- It pushes the toothed rim of a cable cutter's blade, one or two teeth per squeeze.
- Datum: blade axis; handles toward −x, heights from the shear plane.
- Rim: radius 48.9 mm, gaps 1.1 mm deep at 2.25° pitch, driving flanks 10°, ramps 52°. The rearmost gap to use lies at 161°. At rest the blade stands 0.65° ahead of the pawl, which leaves the pawl room to drop in.
- Push: up to 5.2 kN from the 3 mm round head of a link at (−49.6, 15.2). The link comes from 212°, and its neck is 2 mm wide. It must be free to swing 4° one way and 21° the other.
- Space between fixed blade and head plate: heights 0 to 7.0.
- A release plate, at heights 10.5 to 11.7, must lift the pawl through a window in the head plate round (−48.8, 21), and be kept on by it. A light spring presses there toward the rim.
- Grit, oil. 20,000 a year.

The link changes its angle to the rim through the stroke, so the pawl must rock on it to keep all its teeth in. A socket of 3.05 mm wraps the link's round head. The pressure there is 5,200/(3 × 6.8) = 255 MPa.

Under load, five teeth reach 0.7 mm into the rim, and shared evenly each takes about 1 kN. The model shows them at rest, 0.65° back up the ramps, where they reach in only 0.25 mm. Their tips stay clear of the rim's roots, and the pawl's own roots are rounded out to 0.35 mm radius, so load sits on the flanks and not on the crests.

The socket's two lips meet the link's neck at the ends of its swing. The longer one bears on the neck when the pawl is lifted, so the rear teeth rise too.

A 3 mm peg stands up to a height of 13.7 mm, with a groove for a clip above the release plate. Its 5 mm boss takes the spring. Metal injection moulding gives pawl and peg in one piece of 42CrMo4; it is then hardened and the socket ground.

The model, in OpenSCAD:

```openscad
// Drive pawl. Its socket wraps the link's head. The long lip bears on the neck when the peg is lifted, so that the rear teeth rise too.

$fn = 96;

PAWL_T = 6.8;
RUN = 0.05;    // between ground faces
PLAY = 0.1;    // between others
TOUCH = 0.02;  // between faces that bear
PLATE_TOP = 10.4;
TANG_T = 7;
MID = TANG_T / 2;  // middle plane of the handles
TIP_R = 48.9;
TOOTH_H = 1.1;
PITCH = 2.25;
FLANK = 10;
RAMP = 52;
ROOT_R = TIP_R - TOOTH_H;
DRIVE_GAP = 161;  // direction of the rear gap in which the drive pawl stands
DRIVE_TEETH = 5;
DRIVE_LAG = 0.65;
DRIVE_R = TIP_R - 0.7;  // the drive pawl's tips stand clear of the rim's roots
CREST_ROOM = 0.35;      // and its round roots clear of the crests
PIVOT = [-54, 0.5];
DRIVE_AT = polar(10.5, 139, PIVOT);
KNUCKLE_AT = polar(51.9, 163);  // the drive pawl rocks on the round head of a link, so it lies flat on the rim all through the stroke
KNUCKLE_D = 3;
KNUCKLE_EYE = 2.5;
LINK_ANGLE = bearing(KNUCKLE_AT, DRIVE_AT);
LINK_NECK = [4.5, 2];  // length and width of its neck
ROCK = [-4.2, 21.5];   // the lips of the pawl's socket meet it at these angles
DRIVE_PEG = [-48.8, 21];
PEG_D = 3;
PEG_BOSS = 2.5;
RELEASE_T = 1.21;
PEG_CLIP = [2.3, 6, 0.6];  // DIN 6799 2.3: groove, outside, thickness
PEG_TOP = 13.7;
PEG_GROOVE = PLATE_TOP + RELEASE_T + 3 * PLAY;

function polar(r, angle, about = [0, 0]) = about + r * [cos(angle), sin(angle)];

function bearing(a, b) = atan2(b.y - a.y, b.x - a.x);

function turn(p, angle) = [
    p.x * cos(angle) - p.y * sin(angle),
    p.x * sin(angle) + p.y * cos(angle)
];

// The arc that rounds the outer corner p between a and b, counterclockwise.
function fillet(a, p, b, r, steps = 16) =
    let (
        start = bearing(a, p),
        sweep = bearing(p, b) - start,
        centre = polar(r / cos(sweep / 2), start + sweep / 2 + 90, p)
    )
    [for (i = [0:steps]) polar(r, start - 90 + sweep * i / steps, centre)];

// The corners of a gap of the rim between two radii: down its ramp, and up its flank.
function gap(angle, bottom, top) = [
    for (c = [[top, RAMP], [bottom, RAMP], [bottom, -FLANK], [top, -FLANK]])
        polar(c[0], angle + (c[0] - ROOT_R) * tan(c[1]) / c[0] * 180 / PI)
];

// Teeth that fill the rim's gaps, drawn lag degrees back up their ramps.
function pawl_teeth(rear, count, lag, tips) =
    let (
        teeth = [for (k = [0:count - 1]) each gap(rear - k * PITCH, tips, TIP_R + PLAY)],
        lift = lag * PI / 180 * tips / tan(RAMP) + TOUCH,
        shift = polar(lift, bearing([0, 0], teeth[len(teeth) - 2]))
    )
    [for (p = teeth) turn(p + shift, lag)];

// One lip of the socket, from the knuckle outwards.
function lip(angle, side) = [
    for (x = [0, LINK_NECK[0] - 1])
        KNUCKLE_AT + turn([x, side * LINK_NECK[1] / 2], LINK_ANGLE + angle)
];

teeth = pawl_teeth(DRIVE_GAP, DRIVE_TEETH, DRIVE_LAG, DRIVE_R);
upper = lip(ROCK[0], -1);
lower = lip(ROCK[1], 1);
front = [polar(KNUCKLE_EYE - PLAY, -50, KNUCKLE_AT), each teeth, polar(PEG_BOSS - PLAY, 20, DRIVE_PEG)];
shoulder = polar(PEG_BOSS - PLAY, 150, DRIVE_PEG);
back = [shoulder, each fillet(shoulder, polar(1.5, 120, upper[1]), upper[1], 1), upper[1]];

module socket() {
    polygon([upper[0], upper[1], lower[1], lower[0]]);
}

module crests() {
    for (k = [0:DRIVE_TEETH - 2])
        translate((teeth[4 * k + 3] + teeth[4 * k + 4]) / 2)
            circle(CREST_ROOM);
}

module body() {
    translate([0, 0, PLAY])
        linear_extrude(PAWL_T)
            difference() {
                union() {
                    polygon([KNUCKLE_AT, each front, DRIVE_PEG, each back]);
                    translate(DRIVE_PEG) circle(PEG_BOSS);
                    translate(KNUCKLE_AT) circle(KNUCKLE_EYE);
                }
                translate(KNUCKLE_AT) circle((KNUCKLE_D + 2 * RUN) / 2);
                socket();
                crests();
            }
}

// The peg stands through the head plate and the release plate.
module shaft() {
    r = PEG_D / 2;
    top = PLAY + PAWL_T;
    step = 360 / $fn;

    translate(DRIVE_PEG)
        rotate_extrude()
            polygon([
                [0, MID],
                [PEG_BOSS - 0.3, MID],
                [PEG_BOSS - 0.3, top],
                for (a = [270:-step:180]) polar(0.5, a, [r + 0.5, top + 0.5]),
                [r, PEG_GROOVE],
                [PEG_CLIP[0] / 2, PEG_GROOVE],
                [PEG_CLIP[0] / 2, PEG_GROOVE + PEG_CLIP[2] + RUN],
                [r, PEG_GROOVE + PEG_CLIP[2] + RUN],
                for (a = [0:step:90]) polar(0.5, a, [r - 0.5, PEG_TOP - 0.5]),
                [0, PEG_TOP]
            ]);
}

union() {
    body();
    shaft();
}
```
